Please design the toothed wheel that stops a wound mainspring from running back. It sits on top of the winding arbor, on a 3.96 mm square 2 mm high, milled on a 5.96 mm round, and an M2 screw with a 5 mm washer holds it down.

Seen from above, the arbor is wound anticlockwise and must be blocked clockwise. The pawl is 1.5 mm thick and floats 0.3 mm in height. Its pivot is 10.5 mm to the right of the arbor's axis and 8.5 mm behind it; its tip lies right behind the axis, 6.65 mm from it, and pushes to the left. Full torque is 0.7 N m. The owner shouldn't lose more than a fifteenth of a turn on letting go. Room ends 9 mm from the axis. 200 a year.

At 0.7 N m the pawl presses with about 96 N at 7.3 mm radius, which calls for steel. The part is flat, so teeth and square are laser cut together from 2 mm C45, the square under size; it is then broached, and the wheel tumbled and blackened.

Eighteen teeth give 20° steps, so the teeth by themselves lose at most an eighteenth of a turn; the play on the square adds to that. The tip radius is 8 mm and the root 6.6, just inside the pawl's tip. Each locking face is radial and 1.4 mm high; the back slopes away so that the pawl rides over it. At its root a tooth is 1.7 mm long, which puts 96 N / (1.7 x 2 mm) = 28 MPa of shear on it. The 2 mm thickness is more than the pawl's 1.5, to allow for its float.

The square hole is broached to 4.0 mm. Its 0.04 mm of play lets the arbor turn 0.6° either way in the wheel, 1.2° in all, before it holds. With a tooth's 20° that makes 21.2° at most, and a fifteenth of a turn is 24°. A 4.2 mm hole would slip over the arbor as cut, without broaching, but its 7.2° of play would make 27.2° and miss by 3.2°.

The model, in build123d:

```python
"""Ratchet."""

from math import cos, radians, sin
from build123d import *

def polar(radius, angle, about=(0, 0)):
    return (about[0] + radius * cos(radians(angle)), about[1] + radius * sin(radians(angle)))


SQUARE = 4  # broached; the arbor's square is 0.04 smaller
RATCHET_R = 8
RATCHET_ROOT = 6.6
RATCHET_TEETH = 18
RATCHET_T = 2

with BuildPart() as ratchet:
    with BuildSketch():
        step = 360 / RATCHET_TEETH
        Polygon(*[polar(r, step * k + a) for k in range(RATCHET_TEETH)
                  for r, a in ((RATCHET_R, 0), (RATCHET_R, 2), (RATCHET_ROOT, step - 5), (RATCHET_ROOT, step))], align=None)
        Rectangle(SQUARE, SQUARE, mode=Mode.SUBTRACT)
    extrude(amount=RATCHET_T)

result = ratchet.part
```
